This cap closes the moving end of a vacuum interrupter, between its alumina insulator and the collar that guides the moving stem. Heights count from the sealing face at the insulator's end.

- **Insulator side:** a soft copper ring, brazed to the alumina, has a flat recess 93.2 mm across and 0.5 mm deep. The recess floor is height 0; the cap is brazed there.
- **Collar:** 72 mm across, brazed on the cap's outside at height 8 mm. Its spigot, 47.8 mm across and 5 mm long, passes inward through the cap. The last 3 mm must stay free for a bellows, 62 mm across.
- **Load:** air at 1 bar outside, vacuum inside. The contact spring's force bypasses the cap.
- **Heat:** brazed in vacuum at 800 °C or more. Cooling mustn't crack the alumina.
- **Current:** 1,250 A at 50 Hz passes through the middle.
- **Volume:** 6,000 a year.

Cooling after the braze decides this shape. Steel shrinks more than alumina: about 10 x 10⁻⁶ x 760 K x 46 mm = 0.35 mm on the radius. The cap therefore stands on the edge of a wall turned down to 1 mm. That wall has an eighth of the bending stiffness of the 2 mm sheet, so it gives way along with the soft copper.

The wall is still strong enough. Air pushes the cap inward with 0.101 x π/4 x (93² - 55²) = 450 N, taking the bellows at its mean diameter. Over the edge that is 450 / (π x 92 x 1) = 1.6 MPa.

I choose 304L because it is non-magnetic, so the alternating current heats it little. It is blanked and drawn from 2 mm sheet, which leaves 3 mm of the spigot for the bellows. The flat top runs to about 73 mm and seats the whole collar. The 48 mm hole is pierced after drawing, so that drawing can't distort it, and leaves 0.2 mm of play for filler. Nickel plating lets the filler wet the steel.

The model, in FreeCAD:

```python
"""Moving cap."""

import FreeCAD as App
import Part
from FreeCAD import Vector

NECK_D = 93
CAP_D, CAP_TOP_D, CAP_H, CAP_SIDE_H, CAP_R = NECK_D, 74, 8, 6, 2.5
CAP_T, CAP_WALL = 2, 1
BELLOWS_BORE = 48


def drawn(outline, radii, t):
    """A drawn shell: its outer line from the hole to the rim, the radii there, and its thickness."""
    points = [Vector(x, 0, z) for x, z in outline]
    normals = []  # into the shell's thickness
    for a, b in zip(points, points[1:]):
        d = (b - a).normalize()
        normals.append(Vector(d.z, 0, -d.x))

    def rounded(depth):
        """The outline with its corners rounded, at a depth below the outer line."""
        edges = []
        start = points[0] + normals[0] * depth
        for p, n1, n2, r in zip(points[1:-1], normals, normals[1:], radii):
            centre = p + (n1 + n2) * (r / (1 + n1.dot(n2)))
            first = centre - n1 * (r - depth)
            middle = centre - (n1 + n2).normalize() * (r - depth)
            last = centre - n2 * (r - depth)
            edges.append(Part.LineSegment(start, first).toShape())
            edges.append(Part.Arc(first, middle, last).toShape())
            start = last
        edges.append(Part.LineSegment(start, points[-1] + normals[-1] * depth).toShape())
        return edges

    rim = Part.LineSegment(points[-1], points[-1] + normals[-1] * t).toShape()
    hole = Part.LineSegment(points[0] + normals[0] * t, points[0]).toShape()
    profile = Part.Wire(rounded(0) + [rim] + rounded(t)[::-1] + [hole])
    return Part.Face(profile).revolve(Vector(0, 0, 0), Vector(0, 0, 1), 360)


def cap_form(hole_d):
    r = CAP_D / 2 - CAP_WALL + CAP_T
    return [(hole_d / 2, CAP_H), (CAP_TOP_D / 2, CAP_H), (r, CAP_SIDE_H), (r, 0)], [CAP_R + CAP_T] * 2, CAP_T


MOVING_CAP_FORM = cap_form(BELLOWS_BORE)

cup = drawn(*MOVING_CAP_FORM)
cup = cup.common(Part.makeCylinder(CAP_D / 2, CAP_H))  # the wall is turned thin

result = cup.removeSplitter()
Part.show(result)
```
